An optical read head hangs under the moving bridge of a gantry robot and reads a scale 0.8 mm away. It has to be held at the right height, and must not shift as the bridge starts and stops at 1.5 g.

Origin: middle of the head's top face, which is 30 mm along the travel and 12 mm across. Two M3 threads in that face lie on the long centre line, 10 mm apart. The bridge plate's underside is 16 mm above, and M3 x 30 screws come down through it.

A guide block moves along with the head. Its side is 4.5 mm outboard of the centre line, overlaps one end of the head, and reaches from 4 mm above the head up to the plate.

The head weighs 12 g. Two heads a machine, so 200 pieces a year.

What matters here is a stiff, solid path from plate to head; a 12 g head loads it with a fraction of a newton. A block with the two screws through it is clamped in pure compression, and steel does that without creeping.

Bright flat bar of 16 x 8 mm, S235, is sawn to 20 mm. Its 16 mm fills the gap, so that plate and head bear on drawn faces, which are flat and parallel; a sawn face only 0.1 mm out of square over the 8 mm would tilt the head by 0.7 degrees. The 8 mm is set by the guide block: half of it is 4 mm, which leaves 0.5 mm to the block's side. A piece as wide as the head would reach 6 mm and hit it.

Along the travel, 20 mm leaves 5 mm outside each hole's centre and steadies the head against tilting. The holes are 3.4 mm, clearance for M3, 10 mm apart, and leave the head a little play for setting the gap to the scale before the screws are tightened.

The part in CadQuery (millimetres):

```python
"""Head shim."""

import cadquery as cq

READ_HOLES = {"back": 20, "side": 10}
SHIM = (20, 8, 16)
CLEAR = {3: 3.4, 4: 4.5, 5: 5.5, 6: 6.6}

shim = (
    cq.Workplane("XY")
    .rect(SHIM[0], SHIM[1])
    .extrude(SHIM[2])
    .faces(">Z")
    .workplane(origin=(0, 0, SHIM[2]))
    .rarray(READ_HOLES["side"], 1, 2, 1)
    .hole(CLEAR[3])
)

result = shim
```
